This part closes the back of a small round cable plug and carries its angled backshell. Distances start at the shell's back end.
- Shell: male thread M17 x 1. Inside it a loose tube, 12.4 x 13.9 mm, ends flush and has to be held in.
- Coupling ring: 29.4 mm across; its back face, 5.5 mm ahead of the datum, rests on this part, and it must still turn.
- Backshell: two halves that close round this part. They have an 11.4 mm opening from 4.1 mm behind the datum, and a groove from 6.4 to 9.7 mm, 13.2 mm across with two flats 11.6 mm apart. The backshell must hold its angle, and be settable in steps of 90 degrees.
- Eight 1 mm wires pass through the middle.
- Tightened by hand, with thread-locker on the thread.
- Load: 50 N on the cable, square to the axis and 20 mm behind the datum, or straight back. The cable leaves the backshell at the side, up to 47 mm from the axis.
- Earth passes through it.
- Yearly need: 2,000.

The nut ends in a bead that the two backshell halves close on, so the wires can be soldered and the nut tightened before the backshell is there. The bead is 13 mm across with four flats, 11.6 mm apart, which give the four positions and stop the backshell from turning on the nut. Thread-locker stops the nut on the shell: a sideways pull on the cable turns it with up to 50 x 47 = 2350 N mm, or 2.4 N m, too much to trust to hand tightening. The thread-locker goes on sparingly, in the middle of the thread: none may reach the coupling ring, which must still turn, or the shell's end, which passes the earth to the floor of the thread.

It is turned from aluminium, the flats are milled, and the olive passivation conducts. The 29 mm grip has a straight knurl for the fingers. Its front face keeps the coupling ring on, and the floor of the thread holds the loose tube in.

The neck between grip and bead is the slimmest place: 11.4 mm outside and 8.5 mm inside. A 50 N pull, 16 mm behind its root, gives 50 x 16 / 100 = 8 MPa. Straight back, the pull acts up to 47 mm beside the axis and bends the neck more: 50 x 47 / 100 = 24 MPa, and 1 MPa of plain tension makes 25 MPa. The aluminium, 6061-T6, yields at about 275 MPa. The bead's corners bear on about 20 mm², or 2.5 MPa from the pull itself; its lever adds 50 x 47 / 8.5 / 10 = 28 MPa, on two pairs of corners about 8.5 mm apart, which makes 30 MPa. The flats are loaded hardest, by the sideways pull that turns the backshell: it bears on half of each of two flats, about 9 mm² each, with 2.9 mm between the forces, so 2350 / 2.9 / 9 = 90 MPa, a third of the yield. In the neck the same twist gives 2350 / 200 = 12 MPa of shear. The wire hole is chamfered by 0.8 mm at both ends, to spare the insulation.

The model, in FreeCAD:

```python
"""Branch nut. z runs backward from the coupling ring's front face; the brief's datum, the shell's back end, is at z = 24."""

import math
import FreeCAD as App
import Part
from FreeCAD import Vector

EDGE = 0.5
B_RING_L = 18.5
B_SHELL_END = 24
B_THREAD = 17
B_RELIEF = 1.5
B_NUT_D, B_NUT_CONE, B_NUT_END, B_NUT_TOP, B_NUT_EDGE = 29, 24.5, 28, 20, 1.5
B_BEAD_Z, B_BEAD_L, B_BEAD_D, B_WAY, B_INSIDE = 30.5, 3, 13, 8.5, 11.4
B_FLATS, B_FUNNEL = 11.6, 0.8  # four flats on the bead index the backshell


def rod(d, z0, z1, d1=None):
    """A round step about z, tapering to d1 if that is given."""
    base = Vector(0, 0, z0)
    if d1:
        return Part.makeCone(d / 2, d1 / 2, z1 - z0, base)
    return Part.makeCylinder(d / 2, z1 - z0, base)


def knurl(d, z0, z1):
    """A straight knurl of 1 mm pitch."""
    r = d / 2
    corners = [Vector(r + 0.3, 0, z0), Vector(r, 0.3, z0), Vector(r - 0.3, 0, z0), Vector(r, -0.3, z0)]
    groove = Part.Face(Part.makePolygon(corners + corners[:1])).extrude(Vector(0, 0, z1 - z0))
    count = round(math.pi * d)
    return [groove.rotated(Vector(0, 0, 0), Vector(0, 0, 1), i * 360 / count) for i in range(count)]


def rims(piece, *places):
    """The round edges at the given (diameter, z)."""
    return [
        e
        for e in piece.Edges
        if isinstance(e.Curve, Part.Circle)
        for d, z in places
        if abs(2 * e.Curve.Radius - d) + (e.Curve.Center - Vector(0, 0, z)).Length < 0.01
    ]


def squared_bead():
    block = Part.makeBox(B_FLATS, B_FLATS, B_BEAD_L, Vector(-B_FLATS / 2, -B_FLATS / 2, B_BEAD_Z))
    return rod(B_BEAD_D, B_BEAD_Z, B_BEAD_Z + B_BEAD_L).common(block)


nut = rod(B_NUT_D, B_RING_L, B_NUT_CONE)
nut = nut.makeChamfer(B_NUT_EDGE, rims(nut, (B_NUT_D, B_RING_L)))
nut = nut.fuse(rod(B_NUT_D, B_NUT_CONE, B_NUT_END, B_NUT_TOP))
nut = nut.cut(knurl(B_NUT_D, B_RING_L, B_NUT_END))
nut = nut.multiFuse([rod(B_INSIDE, B_NUT_END, B_BEAD_Z), squared_bead()]).removeSplitter()
nut = nut.cut(rod(B_THREAD, B_RING_L, B_SHELL_END))
nut = nut.cut(rod(B_THREAD + EDGE, B_SHELL_END - B_RELIEF, B_SHELL_END))
nut = nut.cut(rod(B_WAY, B_SHELL_END, B_BEAD_Z + B_BEAD_L)).removeSplitter()
nut = nut.makeChamfer(B_FUNNEL, rims(nut, (B_WAY, B_SHELL_END), (B_WAY, B_BEAD_Z + B_BEAD_L)))

result = nut
Part.show(result)
```
